Shaft of a servo motor, 20,000 a year. Datum: the gearbox face, z 0, forward positive. Sizes in mm.
- Pinion: plugs into a DIN 5480 N25 x 1.25 x 18 x 9H spline, 28 long, drawn in by an M8 screw. Shaft end: 35 across, at z 43.
- Seal lip: on 35, near z 0.
- Front bearing: 40 x 18, z -10 to -28.
- Rotor packet: bore 45, with a tab 5.9 wide and 2.2 high, z -38 to -108; a 3 mm plate at each end, bore 44.96.
- Brake hub: bore 35, z -111.5 to -152.8, key 10 x 8 x 22; then a 1 mm shim.
- Rear bearing: 30 x 16, to z -169.8; tab washer, nut M30 x 1.5.
- Resolver: bore 17, z -182.2 to -208.2, key 3 x 3 x 10, nut M16 x 1.
- An 8 mm hexagon key turns the tail, which must end before z -218.

Torque 80 N m, brake 43 N m, 2,000 N radial at z 21.5, 5,000 rpm.

Everything from the packet rearward slides on from the tail, so the diameters fall that way from a 49 mm collar: 45, 35, 30, 17 and 16 mm. The front bearing comes from the other end and stops on the same collar.

I turn it from 42CrMo4 bar, which hardens well for the seal's track; the seats are ground. The packet sits 0.05 mm tight on 45.05 mm, its end plates 0.09 mm.

The step from 35 to 30 mm lies 1 mm inside the brake hub. The nut therefore clamps bearing, shim and hub against the hub's front shoulder, and not against the step.

Behind the spline, a relief 5 mm long and 26 mm wide gives the spline's cutter its run-out. The 80 N m load it lightly: 80,000 × 17.5 / 102,500 = 14 MPa.

The keyways and tab grooves lie in one line, which keeps resolver and magnets in step. The tail has a broached hexagon, 8.1 mm across flats.

The part in build123d (millimetres):

```python
"""Shaft."""

import math
from build123d import *

FRONT_SEAM = -20
HOUSING_L = 134
REAR_SEAM = FRONT_SEAM - HOUSING_L
REAR_L = 52
REAR_FACE = REAR_SEAM - REAR_L
STUB_END = 43
INNER_SPIGOT_L = 8
STACK_FRONT = -38
END_PLATE_T = 3
FRONT_BEARING, REAR_BEARING, SEAL = (40, 80, 18), (30, 62, 16), (35, 52, 7)
FRONT_BEARING_AT = FRONT_SEAM - INNER_SPIGOT_L
NIP = 0.2  # by which the rear bearing and the resolver's rim stand proud, so that their clamp rings squeeze them
REAR_SEAT_L = REAR_BEARING[2] - NIP
REAR_BEARING_AT = REAR_SEAM - REAR_SEAT_L
GAP_SHIM = (30.1, 42, 1)  # DIN 988; its thickness is chosen to set the brake's gap
WAVE_H = 3
WEB_REAR = FRONT_BEARING_AT + FRONT_BEARING[2] + WAVE_H
BRAKE_L = 42.5
BRAKE_HUB_L = BRAKE_L - NIP - GAP_SHIM[2]
BRAKE_FRONT = REAR_SEAM + BRAKE_L
KEY = (10, 8, 22, 5)  # DIN 6885 A: width, height, length, depth in the shaft
KEY_AT = BRAKE_FRONT - BRAKE_HUB_L / 2
RESOLVER_L = 26
RESOLVER_BORE = 17
RESOLVER_OUT = 2
RESOLVER_AT = REAR_FACE - NIP - RESOLVER_OUT
RESOLVER_KEY, RESOLVER_KEY_AT = (3, 3, 10, 1.8), RESOLVER_AT + 16  # DIN 6885 A, in line with the magnets
STUB_D = SEAL[0]
COLLAR_D, CORE_SEAT_D, BRAKE_SEAT_D = 49, 45, 35
BEARING_FIT, CORE_FIT, SLIP_FIT = 0.01, 0.05, 0.02
COLLAR_AT = STACK_FRONT + END_PLATE_T
BRAKE_SEAT_END = BRAKE_FRONT - BRAKE_HUB_L + 1
TAIL_THREAD_D = 16
TAIL_NUT_T = 8
SHAFT_TAIL = RESOLVER_AT - TAIL_NUT_T - 0.8
THREAD_END = RESOLVER_AT + RESOLVER_L
RELIEF_W, RELIEF_D, RELIEF_AT = 2.5, 27.6, REAR_BEARING_AT + 2.6  # under the bearing's end, so that the tab washer sits on the full thread
TAIL_RELIEF_D, TAIL_RELIEF_AT = 14.4, RESOLVER_AT + 3
HEX_AF, HEX_L, HEX_PILOT, HEX_MOUTH_D = 8.1, 10, (8.2, 14), 10  # for an 8 mm key, to turn the axis against the brake without power
GROOVE_W, GROOVE_DEPTH = 6, 2.5  # for the tabs of laminations and lock washer
SPLINE_TEETH, SPLINE_MINOR, SPLINE_MAJOR, SPLINE_L = 18, 22.5, 25, 28  # DIN 5480 N25 x 1.25 x 18 x 9H
SPLINE_MODULE, SPLINE_SPACE, SPLINE_ANGLE = 1.25, 2.64, 30
SPLINE_RELIEF_D, SPLINE_RELIEF_W = 26, 5
DRAW_TAP = (8, 16, 22)  # thread, its depth, drilled depth
TAP_DRILL = {2.5: 2.05, 3: 2.5, 4: 3.3, 5: 4.2, 6: 5, 8: 6.8}
MAX_Z = (Align.CENTER, Align.CENTER, Align.MAX)


def lean(depth, angle):
    """How far a face with that draft moves over that depth."""
    return depth * math.tan(math.radians(angle))


def polar(radius, angle):
    return radius * math.cos(math.radians(angle)), radius * math.sin(math.radians(angle))


def outline(points, plane=Plane.XZ):
    """A face through corners (u, v) or (u, v, radius); by default the half section (r, z) of a round piece."""
    with BuildSketch(plane) as face:
        Polygon(*[p[:2] for p in points], align=None)
        for u, v, radius in (p for p in points if len(p) == 3):
            fillet(face.vertices().sort_by_distance((u, v, 0))[0], radius)
    return face.sketch


def ring_section(inner_d, outer_d, z0, z1, edge=0):
    """Half section of a ring, with its four edges chamfered."""
    with BuildSketch(Plane.XZ) as face:
        with Locations((inner_d / 2, min(z0, z1))):
            Rectangle((outer_d - inner_d) / 2, abs(z1 - z0), align=Align.MIN)
        if edge:
            chamfer(face.vertices(), edge)
    return face.sketch


def drilled_section(tap):
    """Half section of a blind tapped hole, down from z = 0."""
    d, depth, drilled = tap
    core = TAP_DRILL[d] / 2
    return outline([(0, 0), (0, -drilled - lean(core, 31)), (core, -drilled), (core, -depth), (d / 2, -depth), (d / 2, 0)])


def tapped_hole(tap):
    with BuildPart() as hole:
        revolve(drilled_section(tap), Axis.Z)
    return hole.part


def plain_hole(size):
    """A blind hole of that diameter and depth, down from z = 0, with the drill's point."""
    r, depth = size[0] / 2, size[1]
    with BuildPart() as hole:
        revolve(outline([(0, 0), (0, -depth - lean(r, 31)), (r, -depth), (r, 0)]), Axis.Z)
    return hole.part


def facing_back(z, at=(0, 0)):
    return Plane((*at, z), x_dir=(1, 0, 0), z_dir=(0, 0, -1))


def shaft_seats():
    """The ground seats: diameter, from, to."""
    return [(STUB_D, WEB_REAR - 2, STUB_END),
            (FRONT_BEARING[0] + BEARING_FIT, FRONT_BEARING_AT, WEB_REAR - 2),
            (CORE_SEAT_D + CORE_FIT, BRAKE_FRONT, COLLAR_AT),
            (BRAKE_SEAT_D + BEARING_FIT, BRAKE_SEAT_END, BRAKE_FRONT),
            (REAR_BEARING[0] + BEARING_FIT, RELIEF_AT, BRAKE_SEAT_END),
            (RESOLVER_BORE - SLIP_FIT, TAIL_RELIEF_AT, THREAD_END)]


def shaft_steps():
    """(diameter, from, to, chamfer) from the stub to the tail."""
    stub, front, core, brake, rear, tail = shaft_seats()
    return [(*stub, 1.2), (*front, 0.6), (COLLAR_D, COLLAR_AT, FRONT_BEARING_AT, 0.4), (*core, 1), (*brake, 0.5),
            (*rear, 0), (REAR_BEARING[0], THREAD_END, RELIEF_AT, 1.2), (*tail, 0.4), (TAIL_THREAD_D, SHAFT_TAIL, TAIL_RELIEF_AT, 0.8)]


def spline_flank():
    """Radius and half the angle of a space, at the foot, the middle and the top of its involute."""
    pitch_d, pressure = SPLINE_MODULE * SPLINE_TEETH, math.radians(SPLINE_ANGLE)
    foot, top, flank = SPLINE_MINOR / 2 - 0.1, SPLINE_MAJOR / 2, []
    for r in (foot, (foot + top) / 2, top):
        angle = math.acos(pitch_d * math.cos(pressure) / (2 * r))
        flank.append((r, math.degrees(SPLINE_SPACE / pitch_d + math.tan(pressure) - pressure - math.tan(angle) + angle)))
    return flank


def spline_space():
    left, right = ([polar(r, side * half) for r, half in spline_flank()] for side in (1, -1))
    with BuildSketch() as space:
        with BuildLine():
            ThreePointArc(*left)
            Line(left[-1], right[-1])
            ThreePointArc(*right[::-1])
            Line(right[0], left[0])
        make_face()
    return space.sketch


def key_seat(key, seat_d, at):
    width, _, length, depth = key
    return width, seat_d / 2 - depth, at - length / 2, at + length / 2


def shaft_keyways():
    """Width, floor, and the two ends of each keyway."""
    return [(GROOVE_W, CORE_SEAT_D / 2 - GROOVE_DEPTH, BRAKE_FRONT - GROOVE_W / 2, COLLAR_AT - 0.2),
            key_seat(KEY, BRAKE_SEAT_D, KEY_AT),
            (GROOVE_W, REAR_BEARING[0] / 2 - GROOVE_DEPTH, THREAD_END - GROOVE_W / 2, REAR_BEARING_AT + GROOVE_W / 2),
            key_seat(RESOLVER_KEY, RESOLVER_BORE, RESOLVER_KEY_AT)]


socket_floor = STUB_END - SPLINE_L - SPLINE_RELIEF_W
with BuildPart() as shaft:
    for d, rear, front, edge in shaft_steps():
        r = d / 2
        front_edge, rear_edge = edge * (front > COLLAR_AT), edge * (rear <= COLLAR_AT)
        corners = [(0, rear), (r - rear_edge, rear), (r, rear + rear_edge), (r, front - front_edge), (r - front_edge, front), (0, front)]
        revolve(outline(list(dict.fromkeys(corners))), Axis.Z)
    for d, at in ((RELIEF_D, RELIEF_AT), (TAIL_RELIEF_D, TAIL_RELIEF_AT)):
        revolve(ring_section(d, COLLAR_D, at - RELIEF_W, at), Axis.Z, mode=Mode.SUBTRACT)
    # The socket for the robot's input pinion, with a thread for its draw screw
    minor, relief = SPLINE_MINOR / 2, SPLINE_RELIEF_D / 2
    revolve(outline([(0, socket_floor), (relief, socket_floor), (relief, STUB_END - SPLINE_L), (minor, STUB_END - SPLINE_L), (minor, STUB_END - 1.5),
                     (minor + 1.5, STUB_END), (0, STUB_END)]), Axis.Z, mode=Mode.SUBTRACT)
    with BuildSketch(Plane.XY.offset(STUB_END)):
        with PolarLocations(0, SPLINE_TEETH):
            add(spline_space())
    extrude(amount=-SPLINE_L, mode=Mode.SUBTRACT)
    with Locations((0, 0, socket_floor)):
        add(tapped_hole(DRAW_TAP), mode=Mode.SUBTRACT)
    with Locations(facing_back(SHAFT_TAIL)):
        add(plain_hole(HEX_PILOT), mode=Mode.SUBTRACT)
        Cone(0, HEX_MOUTH_D / 2, lean(HEX_MOUTH_D / 2, 60), align=MAX_Z, mode=Mode.SUBTRACT)
    with BuildSketch(Plane.XY.offset(SHAFT_TAIL)):
        RegularPolygon(HEX_AF / 2, 6, major_radius=False)
    extrude(amount=HEX_L, mode=Mode.SUBTRACT)
    for width, floor, rear, front in shaft_keyways():
        with BuildSketch(Plane((0, floor, (rear + front) / 2), x_dir=(0, 0, 1), z_dir=(0, 1, 0))):
            SlotOverall(front - rear, width)
        extrude(amount=width, mode=Mode.SUBTRACT)

result = shaft.part
```
